A servo motor turns the swivel joint of a robot arm through one spur pair in a grease-filled room. This part carries the motor's torque to the large wheel. Distances count from the motor's mounting face.

- Motor shaft: 22 mm diameter with a 6 mm wide key. It has a shoulder at 7 mm and ends at 45 mm, where an M8 screw holds a 28 × 3 mm washer.
- Large wheel: 81 teeth, module 2, 20° pressure angle. Its teeth lie from 31 to 45 mm, and its axis is 103 mm from the shaft's.
- The room round the shaft is 54 mm in diameter, open toward the wheel.
- Torque: 4.8 N m continuous, 13 N m peak, in both directions, at up to 3,500 rpm.
- Quantity: 400 a year.

The centre distance fixes the tooth count: 103 mm at module 2 needs 103 teeth in all, so 22 are mine. At the peak the teeth carry 13 / 0.022 = 590 N, about 65 MPa at the root, which is light. Wear over years of reversals matters more, so I hob the part from 16MnCr5, case-harden it and grind the bore.

The teeth are 14 mm wide and sit at the shaft's end, where the wheel is. Behind them a 36 mm hub runs back to the shoulder. It is smaller than the 39 mm root circle, so the hob runs out freely, and it stays clear of the wheel's tips, which come within 20 mm of the shaft's axis. Beside the keyway the hub still has 3.9 mm of wall.

The whole is 38.5 mm long and stands 0.5 mm proud of the shaft, so the washer clamps the pinion and not the shaft. The teeth are thinned by 0.08 mm for running play.

The part in FreeCAD (millimetres):

```python
"""Pinion. z = 0 is its toothed end, 45.5 mm from the motor's mounting face, and z runs back toward the motor."""

import math
import FreeCAD as App
import Part
from FreeCAD import Vector

Z = Vector(0, 0, 1)
MOTOR_130_SHAFT, MOTOR_130_KEY = 22, 6
MODULE = 2  # spur gears
PINION_TEETH = 22
BACKLASH = 0.08


def chamfered(points):
    """The corners of a turned profile (radius, z); a third number chamfers that corner."""
    corners = []
    for k, point in enumerate(points):
        here = Vector(point[0], 0, point[1])
        if len(point) == 3:
            for n in (k - 1, k + 1):
                r, z = points[n % len(points)][:2]
                corners.append(here + (Vector(r, 0, z) - here).normalize() * point[2])
        else:
            corners.append(here)
    return corners


def turned(profile):
    corners = chamfered(profile)
    outline = Part.makePolygon(corners + [corners[0]])
    return Part.Face(outline).revolve(Vector(0, 0, 0), Z, 360)


WHEEL_FACE, PINION_L, KEY_ABOVE = 14, 38.5, 2.8  # the pinion stands proud of its shaft, for the end washer to clamp


def tip(teeth):
    return MODULE * (teeth + 2) / 2


PINION = [(MOTOR_130_SHAFT / 2, 0, 0.5), (tip(PINION_TEETH), 0, 0.5), (tip(PINION_TEETH), WHEEL_FACE, 0.5), (18, WHEEL_FACE), (18, PINION_L, 0.5), (MOTOR_130_SHAFT / 2, PINION_L, 0.5)]


def half_tooth(module, teeth, radius, backlash):
    """Half the angle that a 20 degree involute tooth takes at that radius."""
    pressure = math.radians(20)
    base = module * teeth / 2 * math.cos(pressure)
    here = math.acos(min(base / radius, 1))
    return (math.pi / 2 - backlash / module) / teeth + math.tan(pressure) - pressure - math.tan(here) + here


def root_arc(start, end, radius, side):
    """The short arc from start to end, bulging to the left for side 1 and to the right for side -1."""
    chord = end - start
    sagitta = radius - math.sqrt(radius**2 - (chord.Length / 2) ** 2)
    middle = (start + end) * 0.5 + Z.cross(chord).normalize() * (side * sagitta)
    return Part.Arc(start, middle, end).toShape()


def spur(profile, teeth, face):
    """A turned blank less the gaps between its teeth; one tooth points along x."""
    pitch = MODULE * teeth / 2
    flank = [(r, math.pi / teeth - half_tooth(MODULE, teeth, r, BACKLASH)) for r in (pitch + f * MODULE for f in (-0.9, -0.45, 0, 0.5, 1.1))]
    points = [(r * math.cos(a), r * math.sin(a)) for r, a in flank]
    root = (pitch - 1.25 * MODULE, 0.12 * MODULE)
    curves, arcs = [], []
    for side in (1, -1):
        curve = Part.BSplineCurve()
        curve.interpolate([Vector(x, side * y, 0) for x, y in points])
        curves.append(curve.toShape())
        arcs.append(root_arc(Vector(root[0], side * root[1], 0), Vector(points[0][0], side * points[0][1], 0), 0.5 * MODULE, side))
    bottom, top = [Part.makeLine(Vector(x, y, 0), Vector(x, -y, 0)) for x, y in (root, points[-1])]
    outline = Part.Wire([bottom, arcs[1], curves[1], top, curves[0], arcs[0]])
    gap = Part.Face(outline).extrude(Vector(0, 0, face))
    gaps = [gap.rotated(Vector(0, 0, 0), Z, (k + 0.5) * 360 / teeth) for k in range(teeth)]
    return turned(profile).cut(gaps)


pinion = spur(PINION, PINION_TEETH, WHEEL_FACE)
keyway = Part.makeBox(MOTOR_130_SHAFT / 2 + KEY_ABOVE, MOTOR_130_KEY, PINION_L, Vector(0, -MOTOR_130_KEY / 2, 0))  # DIN 6885 keyway

result = pinion.cut(keyway).removeSplitter()
Part.show(result)
```
